A CO2 sensor pokes out through the back of our incubator and needs a hood. Take the centre of its window as datum, on the outer face of the rear cover, which is 1 mm steel DC01 and powder-coated.

The window is 100 mm square. The sensor's body, 44 x 36 mm, sits in its middle and stands 8.5 mm out of the cover. It is warm and shouldn't touch anything.

To one side, 120 mm away at the same height, is a round filter of 50 mm diameter that stands out 20 mm. Staff pull it off by hand to change it. Ventilation slots begin 84 mm above the datum and must stay open. The cabinet may be pushed back to a wall, so the hood shouldn't add to its depth.

Protection is IP20: no gap may pass a 12.5 mm probe. Quantity: 1,500 a year.

The filter already stands out 20 mm, so a hood of 20 mm costs no bench depth. Inside, that leaves 10.5 mm of air behind the sensor.

It is a shallow tray, 170 x 140 mm, with all four walls folded from one piece. It overlaps the window by 35 mm at the sides and 20 mm above and below. Its edge stays 10 mm from the filter and 14 mm below the slots.

I use the cover's own steel, 1 mm DC01, laser-cut and bent. The hood can then be welded to the cover and the two powder-coated together, without screws.

Each wall stops 2 mm short of the corner. The bends don't run into each other, and the small openings that remain are far below the 12.5 mm that IP20 allows, so the corners need no weld.

The model, in build123d:

```python
"""Sensor hood. Its outer face lies on z = 0 and its walls rise toward the cover, so the datum, the window's centre on the cover's face, is at (0, 0, 20)."""

from build123d import *

SHEET = 1
HOOD = 170
HOOD_H = 20


def block(x, y, z, mode=Mode.ADD):
    with Locations((sum(x) / 2, sum(y) / 2, sum(z) / 2)):
        Box(*(abs(b - a) for a, b in (x, y, z)), mode=mode)


def folded(path, t, width):
    """Sheet folded along a mid-plane path in XZ, with an inside radius of one thickness."""
    with BuildPart() as part:
        with BuildSketch(Plane.XZ):
            with BuildLine():
                FilletPolyline(*path, radius=1.5 * t)
            trace(line_width=t)
        extrude(amount=width / 2, both=True)
    return part.part


def tray(length, width, t, east=None, north=None, west=None, south=None):
    """A panel on z = 0. A flange is (height, span) or (height, span, return); a negative height folds down."""
    flanges = (east, north, west, south)
    reach = [size / 2 - 2 * t * bool(flange) for size, flange in zip((length, width) * 2, flanges)]
    with BuildPart() as part:
        block((-reach[2], reach[0]), (-reach[3], reach[1]), (0, t))
        for i, flange in enumerate(flanges):
            if flange:
                height, span, *lip = flange
                wall = reach[i] + 1.5 * t
                end = [(wall, height - t / 2), (wall + t / 2 - lip[0], height - t / 2)] if lip else [(wall, height + t * (height < 0))]
                add(Rot(0, 0, 90 * i) * folded([(reach[i] - t, t / 2), (wall, t / 2), *end], t, span))
    return part.part


high = HOOD - 30

result = tray(HOOD, high, SHEET, *[(HOOD_H, size - 4 * SHEET) for size in (high, HOOD) * 2])
```
